- A cord pulley hangs under a steel tube on a ball-headed screw. This part gives that screw its thread in the tube.
- Tube: 30 mm outside, 2.5 mm wall, sloping 4°, and it may be drilled from below.
- Datum: the screw's seat, a level face 2.7 mm below the tube's underside.
- Screw: M6, 10 mm long, with an 8 mm neck that tightens against the seat.
- Load: 300 N down, up to 21° off plumb, acting 9 mm below the seat.
- The part may reach up into the tube, but not through its upper wall.
- Indoors, coated with the tube. Needed: 150 a year.

A 2.5 mm wall holds too little M6 thread, and it slopes while the screw needs a level seat. A turned boss solves both: 12 mm in diameter and 20 mm long, in S235 so that it welds to the tube.

Its lower face stands square to the screw and 2.7 mm clear of the tube, which leaves room for a weld all round. The 11 mm face inside its chamfer gives the 8 mm neck a full seat.

The M6 thread is 12 mm deep, so the 10 mm screw tightens before it reaches the end. The drill goes three pitches further, and about 3.5 mm of steel closes the top. Both ends have a 0.5 mm chamfer; the upper one starts the boss in its hole. The thread and seat are masked when the tube is coated.

CAD program (FreeCAD, mm):

```python
"""Swivel boss. Welded into the tube's underside; the swivel screw's neck is drawn against z = 0."""

import math
import FreeCAD as App
import Part
from FreeCAD import Vector

PITCH = {3: 0.5, 4: 0.7, 5: 0.8, 6: 1, 8: 1.25, 10: 1.5, 12: 1.75, 14: 1.25}  # ISO metric coarse, but 14 x 1.25 is a fine thread
LEAD_IN = 0.5


def tan(angle):
    return math.tan(math.radians(angle))


SWIVEL_THREAD = 6
BOSS_D, BOSS_L, BOSS_THREAD = 12, 20, 12  # diameter, length and depth of thread


def blind_hole(d, depth, place):
    """A drilled hole with its point, down from a place."""
    point = d / 2 / tan(59)
    drill = Part.makeCylinder(d / 2, depth, Vector(0, 0, -depth))
    tip = Part.makeCone(0, d / 2, point, Vector(0, 0, -depth - point))
    return drill.fuse(tip).transformed(place.toMatrix())


def tapped_hole(d, depth, place):
    """A blind thread, drilled three pitches deeper."""
    thread = Part.makeCylinder(d / 2, depth, Vector(0, 0, -depth))
    hole = blind_hole(tap_drill(d), depth + 3 * PITCH[d], place)
    return hole.fuse(thread.transformed(place.toMatrix()))


def tap_drill(d):
    return {8: 6.8, 12: 10.2}.get(d, d - PITCH[d])


boss = Part.makeCylinder(BOSS_D / 2, BOSS_L)
boss = boss.makeChamfer(LEAD_IN, [e for e in boss.Edges if isinstance(e.Curve, Part.Circle)])

underside = App.Placement(Vector(0, 0, 0), App.Rotation(Vector(1, 0, 0), 180))
boss = boss.cut(tapped_hole(SWIVEL_THREAD, BOSS_THREAD, underside)).removeSplitter()

result = boss
Part.show(result)
```
